On the back of each snake robot module this part carries a 51.5 x 39 mm circuit board over a lying servo, and keeps its solder tails, which hang 1 mm below it, off the metal frame. From the pitch axis on the centre line, x forward, y left, z up: the board's underside is at z = 14, from x = -10.5 and centred on y = 0, with screws at (-7, -15.5), (10, 16.4) and (38.3, -9.3); the servo ends at x = -10 and fills z = ±10, its edges along y rounded to 1.2 mm; the frame's edges lie at z = 12.5, along y = -6.3 to -3.8 and 19 to 21.5 and across x = 39.5 to 42, with a 6 mm notch at y = 6.5 for a tail, down to z = 10 with 1 mm corner radii. A bracket web at x = 42 has 2.2 mm holes at y = -13, z = ±7; one lead needs a tie point at x = 15 beside the board's left edge, plugs are pushed in by hand, and 18 are needed a year.

The tails need pockets between and beside the frame's edges, and the part must hold to a servo that has no threads for it. That is too much shape for sheet and too few pieces for a mould, so I print it in PA12.

- **Deck:** 1.5 mm thick, it rests on the frame's edges and puts the board at z = 14.
- **Troughs:** two reach down beside the frame to z = 10.3, just off the servo. Their floors lie 1.5 mm below the tails, and a tongue passes the notch. The tongue's two lower edges have a 0.5 mm chamfer and clear the notch's corner radii by 0.27 mm. Left sharp, they would clear them by only 0.01 mm, less than a print's scatter.
- **Hook:** 10 mm wide and 2 mm thick, it snaps 1.5 mm under the servo's rear end. Over about 20 mm of arm the strain is 1.5 x 2 x 1.5 / 20.3² = 1.1%, which the nylon takes.
- **Leg:** at the front it meets the bracket's web and takes two screws.
- **Bridge:** a small upright with a window holds the lead's tie.

All screw holes are 1.6 mm pilots, in which 2 mm screws form their own threads.

CAD program (build123d, mm):

```python
"""Board cradle. A deck on the frame's edge, with two troughs that reach down beside that edge and shut in every solder tail."""

from build123d import *

LINK = 65  # from one axis to the next
AXIS_Z = 46  # centre line above the floor
SHEET, BEND_R = 2.5, 2.5  # of the frame and the bracket: thickness and inner bend radius
M2 = 2
WEB_AT = 23  # axis to the web's outer face
JOIN_ACROSS, JOIN_ALONG = 7, 13  # screws of the joining face, across and along the next servo's axis
SERVO_W = 20
SERVO_BACK = 10
SERVO_FLOOR = -19
EAR_Z = 7.5
GROMMET_LIP = 1.2
FRAME_W = 25
FRAME_WEB = LINK - WEB_AT  # axis to the web's outer face
FRAME_FLOOR, FRAME_TOP = SERVO_FLOOR - SHEET, EAR_Z - GROMMET_LIP
FRAME_NOTCH_W = 6
SERVO_WIRE = 1.2
POWER_X, POWER_W = (-10.5, 41), 39
POWER_Z = AXIS_Z + SERVO_W / 2 + 4
POWER_SCREWS = [(-7, -15.5), (10, 16.4), (38.3, -9.3)]
YAW_SOCKET_AT = (37, 6.5)
CRADLE_PLAY, CRADLE_WALL, CRADLE_TROUGH, CRADLE_BOSS = 0.3, 1, 2.5, 5.2  # the solder tails hang 1.5 over the troughs' floors
CRADLE_FOOT, CRADLE_SEAT, CRADLE_TOP = SERVO_W / 2 + CRADLE_PLAY, FRAME_W / 2, POWER_Z - AXIS_Z  # it is seated on the frame's edge
CRADLE_FRONT, CRADLE_SIDE = FRAME_WEB - CRADLE_PLAY, -FRAME_FLOOR
CRADLE_PILOT = 0.8 * M2  # its screws form their own threads
TONGUE_CHAMFER = 0.5  # of the tongue's lower edges: it clears the corner radii of the frame's notch
LEG, LEG_SCREWS = (4, 5, 22), [(-JOIN_ALONG, s * JOIN_ACROSS) for s in (1, -1)]  # screwed to two spare holes of the yaw bracket's web
HOOK_YS, HOOK_T, HOOK_PLAY = (0, 10), 2, 0.2  # it stands just off the servo's rear end, and snaps under it
HOOK_BARB, HOOK_LAND, HOOK_TIP = 1.5, 0.6, 3.5  # the barb reaches past the case's round edge, and has a 30 degree lead-in
BRIDGE, BRIDGE_X, BRIDGE_WINDOW = (5.5, 1.5, 7), 15, (2.5, 1.4)  # the logic lead is tied to it
BRIDGE_BAR = 2 * SERVO_WIRE
BRIDGE_Z = CRADLE_TOP + BRIDGE[2] - BRIDGE_BAR / 2

rear, right, hook = POWER_X[0], -POWER_W / 2, -SERVO_BACK - HOOK_PLAY
with BuildPart() as cradle:
    with Locations((rear, right, CRADLE_SEAT)):
        Box(CRADLE_FRONT - rear, CRADLE_SIDE - right, CRADLE_TOP - CRADLE_SEAT, align=Align.MIN)
    with BuildSketch(Plane.XY.offset(CRADLE_FOOT)) as troughs:
        with Locations((rear, SHEET - FRAME_TOP + CRADLE_PLAY)):  # inside the frame
            Rectangle(CRADLE_FRONT - SHEET - rear, FRAME_TOP - SHEET - SERVO_FLOOR - 2 * CRADLE_PLAY, align=Align.MIN)
        fillet(troughs.vertices().group_by(Axis.X)[-1], BEND_R)
        with Locations((CRADLE_FRONT, YAW_SOCKET_AT[1])):  # through the frame's notch
            Rectangle(2 * SHEET, FRAME_NOTCH_W - 2 * CRADLE_PLAY, align=(Align.MAX, Align.CENTER))
        with Locations((rear, right)):  # beside the frame's short leg
            Rectangle(CRADLE_FRONT - rear, -right - FRAME_TOP - CRADLE_PLAY, align=Align.MIN)
    extrude(amount=CRADLE_SEAT - CRADLE_FOOT)
    with BuildSketch(Plane.YZ.offset(CRADLE_FRONT)):  # a square on its corner chamfers each lower edge of the tongue
        with Locations(*[(YAW_SOCKET_AT[1] + s * (FRAME_NOTCH_W / 2 - CRADLE_PLAY), CRADLE_FOOT) for s in (1, -1)]):
            RegularPolygon(TONGUE_CHAMFER, 4)
    extrude(amount=-SHEET, mode=Mode.SUBTRACT)
    with BuildSketch(Plane.XY.offset(CRADLE_TOP)):
        add(troughs.sketch_local)
        offset(amount=-CRADLE_WALL, kind=Kind.INTERSECTION)
        with Locations(*POWER_SCREWS):
            Rectangle(CRADLE_BOSS, CRADLE_BOSS, mode=Mode.SUBTRACT)
    extrude(amount=-CRADLE_TROUGH, mode=Mode.SUBTRACT)
    with Locations((FRAME_WEB, LEG_SCREWS[0][0], CRADLE_TOP - CRADLE_TROUGH)):
        Box(*LEG, align=(Align.MAX, Align.CENTER, Align.MAX))
    with BuildSketch(Plane.XZ.offset(-HOOK_YS[1])):
        catch = -SERVO_W / 2
        Polygon((hook, CRADLE_SEAT), (rear, CRADLE_SEAT), (hook - HOOK_T, CRADLE_FOOT), (hook - HOOK_T, catch), (hook - HOOK_T / 2, catch - HOOK_TIP),
                (hook, catch - HOOK_TIP), (HOOK_BARB - SERVO_BACK, catch - HOOK_LAND), (HOOK_BARB - SERVO_BACK, catch), (hook, catch), align=None)
    extrude(amount=HOOK_YS[1] - HOOK_YS[0])
    with BuildSketch(Plane.XZ.offset(-CRADLE_SIDE)):
        with Locations((BRIDGE_X, CRADLE_TOP)):
            Rectangle(BRIDGE[0], BRIDGE[2], align=(Align.CENTER, Align.MIN))
        with Locations((BRIDGE_X, BRIDGE_Z - BRIDGE_BAR / 2)):
            Rectangle(*BRIDGE_WINDOW, align=(Align.CENTER, Align.MAX), mode=Mode.SUBTRACT)
    extrude(amount=BRIDGE[1])
    with Locations(*[(x, y, CRADLE_TOP) for x, y in POWER_SCREWS]):
        Hole(CRADLE_PILOT / 2, CRADLE_TOP - CRADLE_FOOT)
    with Locations(*[Location((FRAME_WEB, y, z), (0, 90, 0)) for y, z in LEG_SCREWS]):
        Hole(CRADLE_PILOT / 2, LEG[0])

result = cradle.part
```
